- Carries the motor and gears at the left end of a floor robot's brush housing.
- Datum: the roller's axis and the housing's end face. In mm:
- Housing: holes for ST2.9 screws 27 ahead and 28 behind, both 1 up; an opening 19 wide round the axis.
- Motor: 27.7 diameter, inboard, its face on the datum; 16 ahead, 35 up; 10 mm boss, two M2.5 screws 16 apart.
- Double gear on a 2 mm pin: 0.8 behind, 34.6 up. Its large wheel, tip radius 13.6, lies 1.9 to 5.9 outboard.
- Idler on a 2 mm pin: 5.3 behind, 19.7 up; tip radius 11.8, 6.7 to 11.7 outboard.
- Output gear on the axis: tip radius 9.8, same layer, in a bronze bush 12 x 15 x 6.
- Room outboard: 15.8, to the edge of the chassis's floor, cover and screw heads included.
- Peak output 0.2 N m; hair and dust outside.
- 200,000 a year.

Motor, two pins and a bush must hold their centre distances, so all four sit in the floor of one ABS tray. It is 12 mm deep with 1.6 mm walls and follows the gears closely, which leaves 3.8 mm outboard for the cover, its bosses and its screw heads.

The bush sits in a boss of 18.2 mm that passes 5 mm inboard through the housing's opening, so the support lies near the roller. A lip at its end stops the bush.

The double gear's pin seat runs on into a small boss behind the floor, because 1.6 mm alone would not hold a pin upright.

The idler's pin is the tight spot. The large wheel's tips pass 15.6 - 13.6 = 2.0 mm from the pin's centre. Its boss is therefore only 1.85 mm in radius on that side and fuller on the far side. It rises to 6.6 mm and grips the pin over 5 mm.

A flat bar across the back carries the two ears for the housing's screws. The tray is injection moulded and parted at its back.

The cover's three ST2.2 screws bite in 5.4 mm bosses that reach the rim at 12 mm, each with a 1.75 mm pilot hole. The screw 14.8 ahead and 7.5 up stands with its centre 0.6 mm inside the tray's hollow. Hollowing the tray last would cut its boss away, and the cover could lift there and let hair in. The bosses are therefore added after the hollowing, and this one stands whole on the floor; it clears the output gear by 4 mm.

The model, in CadQuery:

```python
"""Roller gear case. The origin is the brief's datum; x points behind, y up and z outboard."""

import math
import cadquery as cq

WALL = 2.0
THIN = 1.6
DRAFT = 0.6
SIDES = (1, -1)  # either side of a line
CLEAR = 3.2
SMALL_BOSS = 5.0
SMALL_PILOT = 1.75
GEAR_PIN = 2
END_PLAY = 0.1
LEAD_IN = 0.3
PIN_SEAT = GEAR_PIN - 0.03
GATE_R, GATE_SINK = 4.5, 0.4  # a wheel's gate lies beside its thrust face, and under it
GATE_TRACK = 2.4  # width of the groove or dimple that clears a gate's mark in a close wall
ROLLER_MOTOR_AT, IDLER_ANGLE = (-16, 35), 75  # from the roller's axis
ROLLER_MODULE, ROLLER_TEETH = 0.6, (12, 44, 14, 38, 30)  # pinion, cluster, idler, output
ROLLER_LAYERS, ROLLER_CASE_DEPTH = [(1.9, 4), (6.7, 5)], 12
ROLLER_CASE_EARS, ROLLER_CASE_SCREWS = [(-27, 1), (28, 1)], [(-14.8, 7.5), (19.5, 28), (-8, 51.8)]


def polar(radius, angle, origin=(0, 0)):
    return origin[0] + radius * math.cos(math.radians(angle)), origin[1] + radius * math.sin(math.radians(angle))


def heading(a, b):
    return math.degrees(math.atan2(b[1] - a[1], b[0] - a[0]))


def level(z):
    """A workplane at that height."""
    return cq.Workplane("XY", origin=(0, 0, z))


def hull(z, *circles):
    """The band round circles (centre, radius), given anticlockwise."""
    ways = [heading(a, b) - math.degrees(math.acos((r - s) / math.dist(a, b))) for (a, r), (b, s) in zip(circles, circles[1:] + circles[:1])]
    outline = level(z)
    for k, (at, r) in enumerate(circles):
        start, span = ways[k - 1], (ways[k] - ways[k - 1]) % 360
        first, mid, last = (polar(r, start + span * f, at) for f in (0, 0.5, 1))
        outline = outline.lineTo(*first) if k else outline.moveTo(*first)
        outline = outline.threePointArc(mid, last)
    return outline.close()


def spun(profile, at=(0, 0)):
    """A profile of (radius, height) corners, revolved about z."""
    return cq.Workplane("XZ").polyline(profile).close().revolve(360, (0, 0, 0), (0, 1, 0)).translate((*at, 0))


def seat(diameter, at, mouth, end):
    """A hole for a pin, with a lead-in at the mouth."""
    r = diameter / 2
    return spun([(0, mouth), (r + LEAD_IN, mouth), (r, mouth - LEAD_IN), (r, end), (0, end)], at)


def taper(depth):
    return depth * math.tan(math.radians(DRAFT))


def gate_track(radius, at, mouth, depth):
    inner, outer = radius - GATE_TRACK / 2, radius + GATE_TRACK / 2
    floor = mouth - depth
    return spun([(inner, mouth), (outer, mouth), (outer - taper(depth), floor), (inner + taper(depth), floor)], at)


def spacing(module, first, second):
    return module * (first + second) / 2


def roller_train():
    """The centres of motor, cluster, idler and roller, seen from the left end."""
    pinion, large, small, idler, output = ROLLER_TEETH
    at = polar(spacing(ROLLER_MODULE, idler, output), IDLER_ANGLE)
    a, b, c = spacing(ROLLER_MODULE, pinion, large), spacing(ROLLER_MODULE, small, idler), math.dist(at, ROLLER_MOTOR_AT)
    corner = math.degrees(math.acos((a * a + c * c - b * b) / (2 * a * c)))
    return [ROLLER_MOTOR_AT, polar(a, heading(ROLLER_MOTOR_AT, at) + corner, ROLLER_MOTOR_AT), at, (0, 0)]


def roller_case_outline(z, inset=0):
    motor, middle, idler, roller = roller_train()
    return hull(z, (roller, 11.6 - inset), (idler, 14.6 - inset), (middle, 15.8 - inset), (motor, 14.4 - inset))


def roller_motor_screws():
    motor, middle, _, _ = roller_train()
    return [polar(8, heading(motor, middle) + s * 90, motor) for s in SIDES]


motor, middle, idler, _ = roller_train()
cluster_face, idler_face = (layer[0] - END_PLAY for layer in ROLLER_LAYERS)

# the inside narrows toward its floor, which meets the walls in a radius
room = (
    roller_case_outline(ROLLER_CASE_DEPTH, THIN)
    .extrude(THIN - ROLLER_CASE_DEPTH, taper=DRAFT)
    .faces("<Z").edges().fillet(THIN / 2)
)
part = (
    hull(0, *[(at, 3.8) for at in ROLLER_CASE_EARS]).extrude(THIN)
    .union(roller_case_outline(0).extrude(ROLLER_CASE_DEPTH, taper=DRAFT))
    .cut(room)
)

# after the hollowing, since the first stands partly in the hollow
part = part.union(level(0).pushPoints(ROLLER_CASE_SCREWS).circle((SMALL_BOSS + 0.4) / 2).extrude(ROLLER_CASE_DEPTH, taper=DRAFT))

# boss of the bush, with a radius at the root
part = (
    part.union(level(0).circle(18.2 / 2).extrude(-5, taper=DRAFT))
    .edges(cq.selectors.BoxSelector((-9.5, -9.5, -0.1), (9.5, 9.5, 0.1), boundingbox=True))
    .fillet(0.5)
)

# bosses of the gear pins
part = (
    part.union(level(0).moveTo(*middle).circle(4.4 / 2).extrude(-3.4, taper=DRAFT))
    .cut(gate_track(GATE_R, middle, THIN, GATE_SINK))
    .union(level(THIN).moveTo(*middle).circle(4.4 / 2).extrude(cluster_face - THIN, taper=DRAFT))
    .union(
        hull(THIN, (idler, 1.85), (polar(1.4, heading(middle, idler), idler), 2.2))
        .extrude(idler_face - THIN, taper=DRAFT)
    )
)

part = (
    part.cut(spun([(0, -5), (6.6, -5), (6.6, -4.4), (7.452, -4.4), (7.5, THIN - 0.8), (7.8, THIN), (0, THIN)]))  # seat of the bush
    .cut(seat(PIN_SEAT, middle, cluster_face, -2.4))
    .cut(seat(PIN_SEAT, idler, idler_face, THIN))
    .cut(level(0).moveTo(*motor).circle(10.2 / 2).extrude(THIN))
    .cut(level(0).pushPoints(roller_motor_screws()).circle(2.7 / 2).extrude(THIN))
    .cut(level(0).pushPoints(ROLLER_CASE_EARS).circle(CLEAR / 2).extrude(THIN))
)

# holes that narrow toward their end, so that the core pin draws
part = part.cut(
    level(ROLLER_CASE_DEPTH).pushPoints(ROLLER_CASE_SCREWS).circle(SMALL_PILOT / 2)
    .extrude(WALL - ROLLER_CASE_DEPTH, taper=DRAFT)
)

result = part
```
